This lid closes a quadcopter's slide-in battery pack, and must also lock the pack in the body: safe against a straight pull, freed by one thumb with about 5 N. 50,000 a year.

Datum: the pack's nose, at the case's rim; mm.

- Rim: 75 long, 30.2 wide, nose corners cut 3 x 1.5, wall 0.9, ABS.
- The contact socket's top is level with the rim from 0 to 6.5; it must not lift.
- The pack goes in nose first, under rails 1.4 above the rim, 12.2 to 13.5 from the middle.
- The body's tail wall stands at 73.4 to 75. Its edge is 1.9 above the rim over the middle 13, and 1.4 elsewhere.
- The case's tail is notched 12.8 wide, 2.2 deep; a rib there stops downward movement after 1.7.
- Two finger grips, 14.8 apart, reach 7.5 past the tail.

The cell inside gets warm at about 5 A and needs air.

A latch moulded into the lid costs no extra piece, so the lid is injection moulded in ABS, like the case to which it is welded.

The plate is 1.1 mm thick and runs 0.3 mm under the rails. It lies over the socket, which therefore can't lift. Two low ribs just inside the case's walls place it sideways for welding, and four long slots let air to the cell. Lengthwise the ribs leave 2 mm of play each way, so the welding jig must set the lid's nose flush with the case's: the catch has only 0.2 mm to the tail wall.

Two cuts free a tongue in the middle, 12 mm wide and 1.6 mm thick, from 57.5 to 81 mm. Its catch stands 0.9 mm above the tail wall's edge. The front of the catch slopes, so it clicks in; its back is square, so a pull can't open it.

With the thumb 22 mm from the root and the catch at 15.7 mm, freeing 0.9 mm takes 6 x 2,200 x 4.1 x 0.9/(15.7² x 50.3) = 4 N. A ridge at the end, between the grips, gives the thumb its place. A wedge thickens the plate ahead of the tongue's root.

CAD program (CadQuery, mm):

```python
"""Battery lid. It keeps the contact socket from lifting. The pack's nose is at x = -15 and the case's rim at z = 42.1; x runs toward the tail, z up."""

import math
import cadquery as cq

SMALL_WALL = 1.1
PLAY = 0.2
SEAM = 43.5
TAIL = 60
TAIL_WALL = 1.6
VENT_PITCH = 3
VENT_COUNT = 5
PACK_FRONT = -15
PACK_WIDTH = 30.2
PACK_TOP = SEAM - 0.3
PACK_NOSE = 1.5
PACK_RIM = PACK_TOP - SMALL_WALL
CELL_X = 22.2
LATCH_ROOT = 42.5
LATCH_END = TAIL + 6
LATCH_WIDTH = 12
LATCH_THICK = 1.6
LATCH_BARB = 0.9
LATCH_TOP = PACK_RIM + LATCH_THICK
LATCH_NOTCH = LATCH_TOP + SEAM - PACK_TOP
LID_VENT = (40, 3.5)


def tan(degrees):
    return math.tan(math.radians(degrees))


def tiers(points, levels):
    """A ruled loft of the outline through levels of (height, inset)."""
    wires = []
    for z, inset in levels:
        wire = cq.Wire.makePolygon([cq.Vector(x, y, z) for x, y in points], close=True)
        wires.append(wire.offset2D(-inset, "intersection")[0] if inset else wire)
    return cq.Workplane(obj=cq.Solid.makeLoft(wires, True))


def across(points, width):
    """An outline in x and z, extruded along y."""
    return cq.Workplane("XZ").polyline(points).close().extrude(width / 2, both=True)


PACK_PLAN = [(PACK_FRONT, PACK_WIDTH / 2 - PACK_NOSE), (PACK_FRONT + 2 * PACK_NOSE, PACK_WIDTH / 2), (TAIL, PACK_WIDTH / 2)]
PACK = [(x, -y) for x, y in PACK_PLAN] + PACK_PLAN[::-1]

catch, half = TAIL - TAIL_WALL - PLAY, LATCH_WIDTH / 2
lid = tiers(PACK, [(PACK_RIM, 0), (PACK_TOP - 0.3, 0.02), (PACK_TOP, 0.32)])
lid = lid.union(
    cq.Workplane("XY", origin=(LATCH_ROOT, 0, PACK_RIM))
    .box(LATCH_END - LATCH_ROOT, LATCH_WIDTH, LATCH_THICK, centered=(False, True, False))
)
lid = lid.union(
    across([(LATCH_ROOT - 14, PACK_TOP), (LATCH_ROOT, PACK_TOP), (LATCH_ROOT, LATCH_TOP), (LATCH_ROOT - 8, LATCH_TOP)], LATCH_WIDTH)
)  # stiffens the tongue's root

lip_x0, lip_x1 = PACK_FRONT + 5, TAIL - 4
lip_length, lip_width = lip_x1 - lip_x0, 2.1 - 1.15
lip_draft = 2 * tan(2)
for side in (1, -1):
    lid = lid.cut(
        cq.Workplane("XY", origin=(LATCH_ROOT, side * (half + 0.5), PACK_RIM))
        .box(TAIL + 1 - LATCH_ROOT, 1, SMALL_WALL, centered=(False, True, False))
    )
    lid = lid.union(
        cq.Workplane("XY", origin=((lip_x0 + lip_x1) / 2, side * (PACK_WIDTH / 2 - (2.1 + 1.15) / 2), PACK_RIM - 1))
        .rect(lip_length - lip_draft, lip_width - lip_draft)
        .workplane(offset=1)
        .rect(lip_length, lip_width)
        .loft(ruled=True)
    )

# cooling slots
lid = lid.cut(
    cq.Workplane("XY", origin=(CELL_X - 15, 0, PACK_RIM))
    .rarray(1, 2 * VENT_PITCH, 1, VENT_COUNT - 1)
    .slot2D(*LID_VENT)
    .extrude(SMALL_WALL)
)

barb = LATCH_NOTCH + LATCH_BARB
lid = lid.union(across([(catch - 4, LATCH_TOP), (catch, LATCH_TOP), (catch, barb), (catch - 0.6, barb)], LATCH_WIDTH - 1))
lid = lid.union(
    across([(LATCH_END - 3, LATCH_TOP), (LATCH_END - 0.1, LATCH_TOP), (LATCH_END - 0.4, barb), (LATCH_END - 1.8, barb)], LATCH_WIDTH - 1)
)  # thumb ridge

result = lid
```
